A four-digit red LED display sits behind the front panel of a control box. Please design the pane in front of it: the digits should read clearly under workshop light, and the unlit segments should disappear.

The opening in the panel is 51.4 x 22.4 mm with corners of 0.5 mm radius. The display is centred in it, 50.3 x 19 mm, with its flat face 0.8 mm behind the panel's outer face. A film on the panel adds 0.3 mm in front, with the same opening. The pane must not stand out beyond that film, where a wiping cloth would catch it. It comes in from behind together with the display's circuit board, so it has to travel with the display. Nothing presses on it but a finger now and then. 200 a year.

Red light has to pass and white room light should not, so the pane is acrylic coloured right through. It filters without a coating that could wear off.

From the display's face to the film's surface is 1.1 mm. A 1 mm sheet fills that and stays 0.1 below the film, so a cloth slides over it. It lies flat on the display, is glued there, and is backed by it when a finger presses.

At 51 x 22 it has 0.2 mm of room on every side of the opening. That lets it enter from behind with the board, yet shows hardly any gap. It covers the whole face of the display, and its corners have the opening's 0.5 radius.

A flat pane with no holes is laser-cut from sheet. The laser also leaves a clear, smooth edge, which shows a little at the opening.

CAD program (build123d, mm):

```python
"""Display window."""

from build123d import *

WINDOW = (51, 22)
WINDOW_T = 1


def across_z(z):
    return Plane.XY.offset(z)


def rectangle(xs, ys, r=0):
    return [(xs[0], ys[0], r), (xs[1], ys[0], r), (xs[1], ys[1], r), (xs[0], ys[1], r)]


def outline(plane, corners):
    """A sketch through corners (u, v) or (u, v, radius)."""
    with BuildSketch(plane, mode=Mode.PRIVATE) as sketch:
        Polygon(*[c[:2] for c in corners], align=None)
        for u, v, radius in (c for c in corners if len(c) > 2 and c[2]):
            fillet(sketch.vertices().sort_by_distance((u, v, 0))[0], radius)
    return sketch.sketch


def prism(plane, corners, length, mode=Mode.ADD):
    extrude(outline(plane, corners), length, dir=plane.z_dir, mode=mode)


def window(centre, size, play=0, r=0.5):
    return rectangle(*[(c - s / 2 - play, c + s / 2 + play) for c, s in zip(centre, size)], r)


with BuildPart() as p:
    prism(across_z(0), window((0, 0), WINDOW), WINDOW_T)

result = p.part
```
